Plug-in end of a drone's detachable rotor arm. Datum: the mouth of the socket on the body.

- Socket: bore 20 H8, 30.5 mm deep, with a 3.1 mm keyway that ends 10.55 mm inside the mouth. The keyway is level with the axis, on the left of two arms and on the right of the other two. A 3 x 5 mm key pin, 8 mm inside the mouth, must stand out to radius 12.1 mm.
- Connector: 15.9 mm in diameter, 9 mm long, flush with the inner end; an M3 set screw holds it 4.5 mm from that end.
- Collar: slides on the arm, pulls the spigot home, and has a 22.2 mm bore from 3 to 12 mm outside the mouth. It must not shake loose.
- Arm: carbon tube 20 x 18 mm, starting 19.5 mm outside the mouth, with a 2 mm pin, put in from above, 20 mm from its end.
- Two power leads and a signal pair run through.
- Load: 30 N upward, 227 mm outside the mouth.
- Rain must not reach the connector.
- 400 a year.

Fit, flange and tube seat must share one axis, so the piece is turned, from 6061-T6, with the fitting end cut last.

The spigot is 19.96 mm in diameter. A flange 24.2 mm across and 3 mm thick stops it at the mouth and gives the collar something to pull. Behind it a 22 mm sleeve guides the collar. A 17.8 mm stub goes 30 mm into the tube, with 0.1 mm all round for adhesive.

A 15 mm bore passes the leads. At the stub's root the moment is 30 N x 207.5 mm = 6.2 N m on 274 mm³, or 23 MPa, so the thin wall is enough.

Two grooves take 1.5 mm O-rings. One, 14 mm inside the mouth, seals the connector; the other lies under the collar and brakes it. The holes for key, set screw and tube pin are drilled in one jig: key and tube pin set the rotor upright, and the set screw keeps the connector in line with the key. The tube pin's hole goes through both walls, so that one piece, turned over, serves the arms of either hand.

The model, in CadQuery:

```python
"""Arm spigot, along x: the socket's mouth is at x = 136, the arm runs toward +x, and the key points to +y."""

import cadquery as cq

LEAD_IN = 0.5
SEAL_GLAND = 1.2
SEAL_GROOVE_W = 2
DOWEL_PRESS = 0.02
PIN_GLUE = 0.05
SOCKET_END = 136
SPIGOT_D, SPIGOT_L, SPIGOT_BORE, SPIGOT_PLAY = 20, 30, 15, 0.04                     # H8/f7
FLANGE_D, FLANGE_T, SLEEVE_D = 24.2, 3, 22
SEAL_STATION = 122
SEAL_GROOVE_D = SPIGOT_D - 2 * SEAL_GLAND
COLLAR_PLAY = 0.2
BRAKE_STATION = 143.5
BRAKE_GROOVE_D = SLEEVE_D + COLLAR_PLAY - 2 * SEAL_GLAND
KEY_D = 3
KEY_L = 5
KEY_BACK = 8
PLUG_L = 9
PLUG_SEAT_D = 16
SET_SCREW_L, SET_SCREW_TOP = 4, 9.8
TUBE_D, TUBE_BORE, TUBE_START, BOND_L, GLUE_LINE = 20, 18, 155.5, 30, 0.1
TUBE_PIN_D = 2
TUBE_PIN_IN = 20


def seal_groove(d, station):
    return (
        cq.Workplane("YZ", origin=(station - SEAL_GROOVE_W / 2, 0, 0))
        .circle(d)
        .circle(d / 2)
        .extrude(SEAL_GROOVE_W)
    )


SPIGOT_START = SOCKET_END - SPIGOT_L
SPIGOT_PIN_X = TUBE_START + TUBE_PIN_IN


def spigot_profile():
    """Outside of the arm spigot, from the plug's end."""
    r, stub, end = (SPIGOT_D - SPIGOT_PLAY) / 2, TUBE_BORE / 2 - GLUE_LINE, TUBE_START + BOND_L
    return [(SPIGOT_START, r - LEAD_IN), (SPIGOT_START + 1, r), (SOCKET_END, r), (SOCKET_END, FLANGE_D / 2), (SOCKET_END + FLANGE_T, FLANGE_D / 2),
            (SOCKET_END + FLANGE_T, SLEEVE_D / 2), (TUBE_START, SLEEVE_D / 2), (TUBE_START, stub), (end - LEAD_IN, stub), (end, stub - LEAD_IN)]


def make_arm_spigot():
    body = (
        cq.Workplane("XY")
        .polyline([*spigot_profile(), (TUBE_START + BOND_L, SPIGOT_BORE / 2), (SPIGOT_START, SPIGOT_BORE / 2)])
        .close()
        .revolve(360, (0, 0, 0), (1, 0, 0))
    )
    key_hole = (
        cq.Workplane("XZ", origin=(SOCKET_END - KEY_BACK, FLANGE_D / 2, 0))
        .circle((KEY_D - DOWEL_PRESS) / 2)
        .extrude(KEY_L + 1)
    )
    plug_seat = cq.Workplane("YZ", origin=(SPIGOT_START, 0, 0)).circle(PLUG_SEAT_D / 2).extrude(PLUG_L)
    plug_screw = (
        cq.Workplane("XZ", origin=(SPIGOT_START + PLUG_L / 2, SET_SCREW_TOP + 1, 0))
        .circle(3 / 2)
        .extrude(SET_SCREW_L + 1)
    )
    tube_pin = (
        cq.Workplane("XY", origin=(SPIGOT_PIN_X, 0, 0))
        .circle((TUBE_PIN_D + PIN_GLUE) / 2)
        .extrude(TUBE_D / 2, both=True)
    )
    return (
        body
        .cut(seal_groove(SEAL_GROOVE_D, SEAL_STATION))
        .cut(seal_groove(BRAKE_GROOVE_D, BRAKE_STATION))
        .cut(key_hole)
        .cut(plug_seat)
        .cut(plug_screw)
        .cut(tube_pin)
    )


result = make_arm_spigot()
```
